The back of a sewer crawler's gear case, up to 167 mm wide and between 28.6 and 119.5 mm above the ground, needs a closure that also carries two motors, their sealed pods, the tether's socket and a tow eye pulled rearward with 300 N. From centreline and ground, the motors stand at ±45.8, 95.1 mm (18 mm pilot, four M3 on 26 mm, pods by four M3 on 37.2), the 16 mm socket with its 19 mm nut at 0, 93, and the M6 eye at 0, 52, which is 17 mm below the case's middle edge; the case has a sealing cord in its flat face, M4 threads outside it at ±18, 114, ±14, 73.2, ±70.6, 74.6 and ±74.1, 58.3, and 4 mm dowel holes at ±72, 66.1. Motor leads must reach a wiring room within 14 mm of the centreline, sewage stands 2 m deep outside, and 30 are made a year.

Everything fixed here goes through one flat face, so I mill a 5 mm plate of aluminium 6061-T6 and anodise it. Its outline is the case's, plus a lug 24 mm wide that hangs down to the tow eye.

The lug is the part to check. The pull draws it away from the case, so the two M4 screws at height 73.2 hold it, 21.2 mm above the eye. There the pull bends the plate with 300 N × 21.2 mm = 6,360 N mm. Counting no more than the lug's width, 24 × 5² / 6 = 100 mm³ gives 64 MPa, and 6061-T6 yields at about 275 MPa. Fillets of 8.5 mm widen its root.

Motor and pod screws are countersunk from the inside. Their heads lie flush, so the plate closes on the case, and no water can reach them. The eight M4 screws are countersunk from outside. Two pressed dowels set the motors' place to the gears.

The socket's nut sinks into a 26 mm recess 2 mm deep. At the edge of each motor an 8 mm hole lets the leads pass, and a groove 4 mm wide and 2 deep takes them to the wiring room. The case's face covers the groove.

CAD program (CadQuery, mm):

```python
"""Rear plate."""

import math
import cadquery as cq

CLEAR = {2: 2.4, 3: 3.4, 4: 4.5, 5: 5.5, 6: 6.6}
COUNTERSINK = {3: 6.72, 4: 8.96}  # ISO 10642
EDGE, LEAD_IN = 0.5, 0.3  # broken edges, and the mouths of small fitted holes
DOWEL_D = 4
DOWEL_GRIP = 0.02
SIDES = (1, -1)  # left, right
CANT, AXLE_X, AXLE_Z = 45, 51.5, 47
HULL_HALF = 56
POCKET_R = 8.5
CASE_REAR = 317
CASE_TOP, CASE_SHOULDER, CASE_WING, CASE_KEEL = 119.5, (67.5, 112.5), (26, 19.5), 69
CROSS_A = -38
MOTOR_H = 30
REAR_Y, REAR_T = CASE_REAR, 5
MOTOR_Y = REAR_Y + REAR_T
MOTOR_PILOT = 18
MOTOR_PCD = 26
MOTOR_TURN = 22.5
POD_PCD = 37.2
LEAD_HOLE, LEAD_HOLE_R, LEAD_ANGLE, LEAD_GROOVE, LEAD_END = 8, 15, 15, (4, 2), (8, 103)  # the hole passes their plug, and the case's face covers the groove
SOCKET_Z = 93
SOCKET_HOLE = 16.2
NUT_SEAT = (26, 2)
EYE_Z, EYE_LUG = 52, 24  # M6 eye bolt at axle height, so that the tether's drag leaves the front wheels down


def slope(a, h, s=1):
    """x and z of a point in a side unit's cross section."""
    c, n = math.cos(math.radians(CANT)), math.sin(math.radians(CANT))
    return s * (AXLE_X + a * c + h * n), AXLE_Z + h * c - a * n


def both(half):
    """An outline from its left half."""
    return [*half, *[(-x, z) for x, z in reversed(half) if x]]


def polar(pcd, count, start=90, centre=(0, 0)):
    return [(centre[0] + pcd / 2 * math.cos(t), centre[1] + pcd / 2 * math.sin(t)) for t in (math.radians(start + k * 360 / count) for k in range(count))]


MOTORS = [slope(CROSS_A, MOTOR_H, s) for s in SIDES]
REAR_DOWELS = [slope(1, 28, s) for s in SIDES]
REAR_SCREWS = [p for s in SIDES for p in ((s * 18, 114), (s * 14, 73.2), slope(-6, 33, s), slope(8, 24, s))]
MOTOR_SCREWS = [p for s, m in zip(SIDES, MOTORS) for p in polar(MOTOR_PCD, 4, 45 - s * MOTOR_TURN, m)]
POD_SCREWS = [p for m in MOTORS for p in polar(POD_PCD, 4, 45, m)]
LEAD_HOLES = [polar(2 * LEAD_HOLE_R, 1, 90 + s * (90 - LEAD_ANGLE), m)[0] for s, m in zip(SIDES, MOTORS)]

inside = cq.Workplane("XZ", origin=(0, REAR_Y, 0))
outside = cq.Workplane(cq.Plane((0, MOTOR_Y, 0), (-1, 0, 0), (0, 1, 0)))  # x runs to the right here; its holes are in mirrored pairs

keel = sum(slope(0, 0)) - CASE_KEEL
case_outline = both([(keel, CASE_KEEL), slope(CASE_WING[0], 0), slope(*CASE_WING), CASE_SHOULDER, (HULL_HALF, CASE_TOP)])

plate = (
    inside.polyline(case_outline)
    .close()
    .extrude(-REAR_T)
    .pushPoints([(0, (EYE_Z + SOCKET_Z) / 2)])
    .slot2D(SOCKET_Z - EYE_Z + EYE_LUG, EYE_LUG, 90)
    .extrude(-REAR_T)
    .edges("|Y")
    .filter(lambda e: abs(e.Center().z - CASE_KEEL) < 1e-3)
    .fillet(POCKET_R)
)

plate = (
    plate.copyWorkplane(outside)
    .pushPoints(REAR_SCREWS)
    .cskHole(CLEAR[4], COUNTERSINK[4], 90)
    .pushPoints(MOTORS)
    .cskHole(MOTOR_PILOT, MOTOR_PILOT + 2 * EDGE, 90)
)

dowel_hole = DOWEL_D - DOWEL_GRIP
plate = (
    plate.copyWorkplane(inside)
    .pushPoints(MOTOR_SCREWS + POD_SCREWS)
    .cskHole(CLEAR[3], COUNTERSINK[3], 90)
    .pushPoints(REAR_DOWELS)
    .cskHole(dowel_hole, dowel_hole + 2 * LEAD_IN, 90)
    .pushPoints(LEAD_HOLES)
    .hole(LEAD_HOLE)
    .pushPoints([(0, EYE_Z)])
    .hole(CLEAR[6])
    .pushPoints([(0, SOCKET_Z)])
    .cboreHole(SOCKET_HOLE, *NUT_SEAT)
)

# lead grooves
for s, (hole_x, hole_z) in zip(SIDES, LEAD_HOLES):
    end_x, end_z = s * LEAD_END[0], LEAD_END[1]
    run, rise = hole_x - end_x, hole_z - end_z
    plate = (
        plate.pushPoints([((hole_x + end_x) / 2, (hole_z + end_z) / 2)])
        .slot2D(math.hypot(run, rise) + LEAD_GROOVE[0], LEAD_GROOVE[0], math.degrees(math.atan2(rise, run)))
        .cutBlind(-LEAD_GROOVE[1])
    )

result = plate
```
